- In a two-pole 400 V circuit breaker, either pole's trip magnet must release one shared catch. This bar carries the push and keeps the live poles apart.
- Datum: the catch's pivot and mid-plane. "Ahead" is the way the magnets push.
- It hangs under the catch's steel plate: 1.2 mm thick, underside 14.7 mm below the pivot, with two 2.2 mm holes 6 mm either side of the mid-plane and 3.6 mm ahead.
- Two steel fingers, 3 mm wide, push it. They are centred 1 mm and 32 mm toward the second pole, with front faces 4.1 mm behind the pivot and tips 21.2 mm below it. Each should move 0.7 mm before touching.
- The wall between the poles has a notch from 0.2 mm behind to 10 mm ahead, and from 12.9 to 21.2 mm below.
- The bar swings 8° with the catch.
- Push: up to 2.5 N.
- Warm, sooty air.
- 100,000 a year.

The far finger pushes 26 mm beyond the nearer peg, and any bend is travel lost to the catch. So the bar must be stiff as well as insulating.

- **Section:** 5.4 × 5.5 mm and 46 mm long. A 2.2 mm wide groove, 3.5 mm deep, cores it from below and leaves 1.6 mm sides, so there is no thick middle to sink. At the far finger it bends 2.5 × 26² × (26 + 12) / (3 × 9,000 × 69) = 0.03 mm.
- **Pads:** two, each 5 mm wide and 2 mm high, reach back to 0.7 mm from the fingers. They are wider than the 3 mm fingers, so side play does no harm.
- **Pegs:** two of 2.1 mm pass the catch's plate and are heat-staked to 3.4 mm heads. That needs no screws beside the moving latch parts. Pegs of 2.2 mm would have no play in the 2.2 mm holes and could jam on the way in. At 2.1 mm they have 0.1 mm of play, and drop in before staking.

Glass-filled PBT gives the stiffness, and the V0 grade suits a place near an arc. Pads, pegs and groove all draw in one direction, so the injection mould needs no slides. Side faces have 0.6° of draft.

The part in build123d (millimetres):

```python
"""Trip bar. The catch's pivot is at y = -21, z = 53.5, and its mid-plane at x = 0; +y is ahead, +z is up, and the second pole lies toward -x.
Drawn with its pegs staked; staked = False gives the bar as moulded."""

from build123d import *

POLE = 15.5
POLES = (POLE, -POLE)  # the mechanism stands over the first
DRAFT = 0.6
T = 1.2  # thickness of the catch's plate
CATCH_Z = 40
PEG, PEG_X, PEG_Y = 2.1, 6, -17.4  # 0.1 mm of play in the catch's holes
TRIP_BAR_W, TRIP_BAR_Z, TRIP_GAP = 5.4, 33.3, 0.7
MAGNET_T = 1.5
FINGER_X = (-2.5, 0.5)
TAIL_Y = -26.6
BOTH = (1, -1)
CUT = Mode.SUBTRACT


def disc(centre, d):
    return Pos(Vector(centre)) * Face(Wire.make_circle(d / 2))


def oblong(xs, ys):
    return Pos(sum(xs) / 2, sum(ys) / 2) * Face.make_rect(abs(xs[1] - xs[0]), abs(ys[1] - ys[0]))


def upright(face, start, end, mode=Mode.ADD, draft=0):
    """Extrudes a plan outline from one height to another, narrowing by the draft."""
    way = (0, 0, end - start)
    prism = Solid.extrude((Pos(0, 0, start) * face).face(), way)
    if draft:
        prism = prism.draft(prism.faces().sort_by(Axis.Z)[1:-1], Plane((0, 0, start), z_dir=way), draft)
    add(prism, mode=mode)


def drafted(face, start, end, mode=Mode.ADD):
    upright(face, start, end, mode, DRAFT)


def about(middle, half):
    return middle - half, middle + half


staked = True

top, far, head, high = CATCH_Z - T, FINGER_X[0] - 4 - 2 * POLE, 3.4, 0.8
with BuildPart() as bar:
    drafted(oblong((far, PEG_X + 2.5), about(PEG_Y, TRIP_BAR_W / 2)), TRIP_BAR_Z, top)
    for x in POLES:  # a pad for each armature's finger
        drafted(oblong(about(x - POLE + sum(FINGER_X) / 2, 2.5), (TAIL_Y + MAGNET_T + TRIP_GAP, PEG_Y)), TRIP_BAR_Z, TRIP_BAR_Z + 2)
    drafted(oblong((far + 1.6, PEG_X + 1), about(PEG_Y, 1.1)), TRIP_BAR_Z, top - 2, CUT)  # cored out
    for i in BOTH:  # heat-staked pegs
        upright(disc((i * PEG_X, PEG_Y), PEG), top, CATCH_Z + (0 if staked else high * (head / PEG) ** 2))
        if staked:
            upright(disc((i * PEG_X, PEG_Y), head), CATCH_Z, CATCH_Z + high)

result = bar.part
```
